A pair of links ties a hydraulic cylinder's rod pin to a fixed pin on a robot's shoulder, and so raises the arm. Both pins are 10 mm and stand 50 mm apart; the link turns on the fixed one and holds the other closely. Each link has 7.8 mm of room along the fixed pin. With the arm at its upper stop, the corner of a fixed block comes within 10.2 mm of the line between the pins, 26 mm from the fixed one. In a stall one link carries 3.1 kN of pull or 4.1 kN of push, and about two thirds of that in daily reversing use. Eight a year.

Nothing stands between the pins, so the link is straight. The block's corner sets its width: at 20 mm it passes with 0.2 mm to spare, and there is no room for a wider one.

The eye at the fixed pin is bored to 12 mm for a flanged, lined bush. The other has a close 10 mm hole. With the link 6.5 mm thick and the bush's flange 1 mm, 0.3 mm of the axial room is left as play.

The weakest section is beside the bush, 8 × 6.5 = 52 mm². There the stall's pull gives 3,100 / 52 = 60 MPa, which is low for 7075-T6 even with the hole's stress peak.

The link is milled from plate to its thickness, with round ends and both holes reamed. A 2 mm hole also passes through it near one edge.

The model, in CadQuery:

```python
"""Lift link."""

import cadquery as cq

LEAD_IN = 0.3
BIG_PIN_D = 10
BUSH_WALL = 1
BIG_BUSH_D = BIG_PIN_D + 2 * BUSH_WALL
ARM_LINK_T = 6.5
J2_LINK = 50
LIFT_LINK_W, LIFT_LINK_HOLE = 20, (2, 35, -6)  # diameter, along, across

link = (
    cq.Workplane("YZ")
    .pushPoints([(J2_LINK / 2, 0)])
    .slot2D(J2_LINK + LIFT_LINK_W, LIFT_LINK_W)
    .pushPoints([(0, 0)])
    .circle(BIG_BUSH_D / 2)
    .pushPoints([(J2_LINK, 0)])
    .circle(BIG_PIN_D / 2)
    .extrude(ARM_LINK_T / 2, both=True)
)

# a lead-in at both ends of the close holes
link = link.edges("%CIRCLE").filter(lambda e: e.IsClosed()).chamfer(LEAD_IN)

link = link.cut(
    cq.Workplane("YZ")
    .pushPoints([LIFT_LINK_HOLE[1:]])
    .circle(LIFT_LINK_HOLE[0] / 2)
    .extrude(ARM_LINK_T, both=True)
)

result = link
```
